A flat steel plate closes a 120 x 86 mm window, with 8 mm corners, in the back of a robot's base, and this piece keeps dust and splashed water out of the joint. Round the window the casting has a recess 5 mm wide and 1.35 mm deep, open toward the window; outside it the plate is screwed down hard on metal by six M4 screws, and it comes off for service. The yearly need is 800.

The plate seats on metal, so the gap is always 1.35 mm and the screws cannot crush the seal. Closed-cell foam 2 mm thick is squeezed by 0.65 mm, about a third: enough to follow a milled face, and little enough to spring back when the plate has been off.

The ring is 4 mm wide in the 5 mm recess, from 121 x 87 to 129 x 95 mm. That leaves 0.5 mm on each side for the foam to spread, and in its place it neither hangs into the window nor gets caught under the plate's seat. But the recess is upright and open toward the window, so a plain ring, limp as it is, could sag into the window or be pinched under the plate's seat whenever the plate is off. So I order the foam with a self-adhesive back, which sticks it to the floor of the recess. The floor is wiped free of oil first. The side toward the plate has no adhesive, so the plate comes off and leaves the ring in its place.

I cut it in one piece on a steel-rule die. Tape would be cheaper in material, but it has a joint that can leak and has to be laid round four corners by hand.

The part in CadQuery (millimetres):

```python
"""Rear gasket."""

import cadquery as cq


def grown(size, by):
    long, wide, corner = size
    return long + 2 * by, wide + 2 * by, corner + by


GASKET = 2  # closed-cell foam; its face at z = 0 is self-adhesive and sticks to the recess's floor
GASKET_BAND = 5


def flat(thick, size):
    """A cut sheet: a rounded rectangle."""
    long, wide, corner = size
    return cq.Workplane("XY").rect(long, wide).extrude(thick).edges("|Z").fillet(corner)


window = (120, 86, 8)
inside = 0.5
outside = GASKET_BAND - 0.5

result = flat(GASKET, grown(window, outside)).cut(flat(GASKET, grown(window, inside)))
```
